Each pedal of a bedside leg trainer carries a patient's foot in an open shell that rests on a flat metal sole plate, and 600 shells are needed a year, left and right. With x from the pedal axis towards the heel, the plate has M5 threads at x −80 and −20, 36 mm either side of the foot's middle line; an upright guard stands 69 mm from that line, on the inner side of either foot, and a clamping insole of 236 × 96 mm, centred at x −18, lies inside and holds two straps over the foot, one at each pair of threads. The shell may have to take 300 N downward and 200 N of pedalling force, must hold the heel yet let a limp foot be laid in from above, touches skin and is wiped after each patient.

The sole plate and insole sandwich the bottom and carry the load, so the shell only has to locate the foot. Vacuum-formed ABS, 2.5 mm, is smooth to the skin and cheap to replace.

The guard sets the width. At 136 mm the shell stands 1 mm clear of it. I make the outline symmetrical about the middle line, so one form serves both feet. It is 280 mm long, with a round heel of 68 mm radius and a toe end with 45 mm corners.

The rim slopes by 8°. The wall is about 59 mm high at the heel, where the foot must be held, 42 mm under the pedal axis, and 20 mm at the toes, so a limp foot goes in from above. Walls lean out by 4° from a line square to the rim, which frees the shell from its form in that direction only: seen from the sole, the toe wall leans out by 12° and the heel wall leans in by 4°. A radius of 12 mm outside and 9.5 mm inside joins them to the sole and leaves no corner for dirt.

Trimming leaves the rim with square edges, and a limp foot would rub on them as it is laid in. Both edges are therefore rounded to 1 mm after trimming, which leaves 0.5 mm of flat between them.

Four 5.5 mm holes match the plate's threads.

The model, in build123d:

```python
"""Foot shell, drawn upside down: its rim lies on z = 0 and its sole above.

The origin is in the rim's plane, under the pedal axis; y runs towards the heel and x across the foot."""

import functools
import math
from build123d import *

Z = Vector(0, 0, 1)
UP = (Align.CENTER, Align.CENTER, Align.MIN)
SIDES = (1, -1)
CLEAR = {3: 3.4, 4: 4.5, 5: 5.5, 6: 6.6, 8: 9, 10: 11}
WALL = 2.5
DRAFT = 4
FOOT_W = 136
FOOT_TOE = -158
FOOT_HEEL = 122
FOOT_DEEP = 42
FOOT_SLOPE = 8
FOOT_EDGE = 1  # radius on both edges of the trimmed rim, which touches skin
FOOT_SCREWS = 72
FOOT_STRAPS = {"foot": -80, "instep": -20}  # the straps and their screws, from the pedal axis towards the heel


def polar(radius, degrees):
    return radius * math.cos(math.radians(degrees)), radius * math.sin(math.radians(degrees))


def place(at, up=Z, along=None):
    """A location whose z axis is up and whose x axis is along."""
    return Plane(at, x_dir=along, z_dir=up).location


def hole(at, way, d, depth, **finish):
    return dict(at=tuple(at), along=tuple(way), d=d, depth=depth, **finish)


def drill(holes):
    for h in holes:
        with Locations(place(h["at"], h["along"])):
            Cylinder(h.get("ream", h["d"]) / 2, h["depth"], align=UP, mode=Mode.SUBTRACT)
            if "tap" in h:
                Cylinder(h["tap"] / 2, h["tap_depth"], align=UP, mode=Mode.SUBTRACT)
            if "countersink" in h:
                Cone(h["countersink"] / 2, 0, h["countersink"] / 2, align=UP, mode=Mode.SUBTRACT)


def hull_of(circles):
    """The face that a string stretched round these circles (x, y, r), taken anticlockwise, encloses."""
    runs = []
    for (x0, y0, r0), (x1, y1, r1) in zip(circles, circles[1:] + circles[:1]):
        out = math.degrees(math.atan2(y1 - y0, x1 - x0) - math.acos((r0 - r1) / math.hypot(x1 - x0, y1 - y0)))
        runs.append((Vector(x0, y0) + Vector(polar(r0, out)), Vector(x1, y1) + Vector(polar(r1, out)), out))
    edges = []
    for (a, b, out), (c, _, on), (x, y, r) in zip(runs, runs[1:] + runs[:1], circles[1:] + circles[:1]):
        edges += [Edge.make_line(a, b), Edge.make_three_point_arc(b, Vector(x, y) + Vector(polar(r, out + (on - out) % 360 / 2)), c)]
    return Face(Wire(edges))


def rounded_path(points, radii):
    """A run of straights with a radius at each corner."""
    points, edges = [Vector(p) for p in points], []
    start = points[0]
    for before, corner, after, r in zip(points, points[1:], points[2:], radii):
        a, b = (before - corner).normalized(), (after - corner).normalized()
        half = math.radians(a.get_angle(b)) / 2
        first, last = (corner + v * r / math.tan(half) for v in (a, b))
        edges += [Edge.make_line(start, first), Edge.make_three_point_arc(first, corner + (a + b).normalized() * (r / math.sin(half) - r), last)]
        start = last
    return Wire(edges + [Edge.make_line(start, points[-1])])


def dome(outline, crown, edge, inset=0, skirt=0):
    """Solid of a formed cover over its rim (z = 0): drafted walls, a crown whose side view is given, and rounded edges.

    inset gives the room inside; skirt carries the walls on below the rim, so that the room is cut clean through it."""
    lean = math.radians(DRAFT)
    grow = skirt * math.tan(lean) - inset / math.cos(lean)
    rim = Face(outline.outer_wire().offset_2d(grow)) if grow else outline
    side = Face(crown.outer_wire().offset_2d(-inset)) if inset else crown
    with BuildPart() as body:
        extrude(Pos(0, 0, -skirt) * rim, crown.bounding_box().max.Y + skirt, dir=Z, taper=DRAFT)
        extrude(Plane.YZ * side, 600, both=True, mode=Mode.INTERSECT)
        top = [e for f in body.faces() if f.normal_at().Z > 0.3 for e in f.edges()]
        fillet([e for e in top if sum(e.is_same(o) for o in top) == 1], edge - inset)
    return body.part


def crown_of(points, radii=()):
    """Side view (y, z) of a cover's crown, closed far below its rim."""
    top = rounded_path(points, radii)
    a, b = Vector(points[0]), Vector(points[-1])
    corners = [b, Vector(b.X, -150), Vector(a.X, -150), a]
    return Face(Wire([*top.edges(), *(Edge.make_line(p, q) for p, q in zip(corners, corners[1:]))]))


def formed(form, seam=0):
    """Adds the shell of a formed cover; its rim is trimmed short by the seam."""
    add(form())
    add(form(WALL, 1), mode=Mode.SUBTRACT)
    if seam:
        split(bisect_by=Plane.XY.offset(seam))


def moved_holes(location, holes):
    return [dict(h, at=tuple((location * Pos(h["at"])).position), along=tuple((Rot(location.orientation) * Pos(h["along"])).position)) for h in holes]


SOLE_SCREWS = [(x, s * FOOT_SCREWS / 2) for x in FOOT_STRAPS.values() for s in SIDES]
FOOT = Pos(0, 0, FOOT_DEEP) * Rot(0, -FOOT_SLOPE, 0) * Rot(0, 180, 90)  # turns this model the right way up: x from the pedal axis towards the heel, z up from the sole's underside
FOOT_HOLES = moved_holes(FOOT.inverse(), [hole((x, y, 0), Z, CLEAR[5], 6) for x, y in SOLE_SCREWS])


@functools.cache
def foot_form(inset=0, skirt=0):
    side = sorted(tuple((FOOT.inverse() * Pos(x, 0, 0)).position)[1:] for x in (FOOT_TOE - 30, FOOT_HEEL + 30))
    with BuildSketch() as plan:
        add(hull_of([(FOOT_W / 2 - 45, FOOT_TOE + 45, 45), (0, FOOT_HEEL - FOOT_W / 2, FOOT_W / 2), (45 - FOOT_W / 2, FOOT_TOE + 45, 45)]))
    return dome(plan.face(), crown_of(side), 12, inset, skirt)


with BuildPart() as shell:
    formed(foot_form)
    fillet(shell.faces().sort_by(Axis.Z)[0].edges(), FOOT_EDGE)
    drill(FOOT_HOLES)

result = shell.part
```
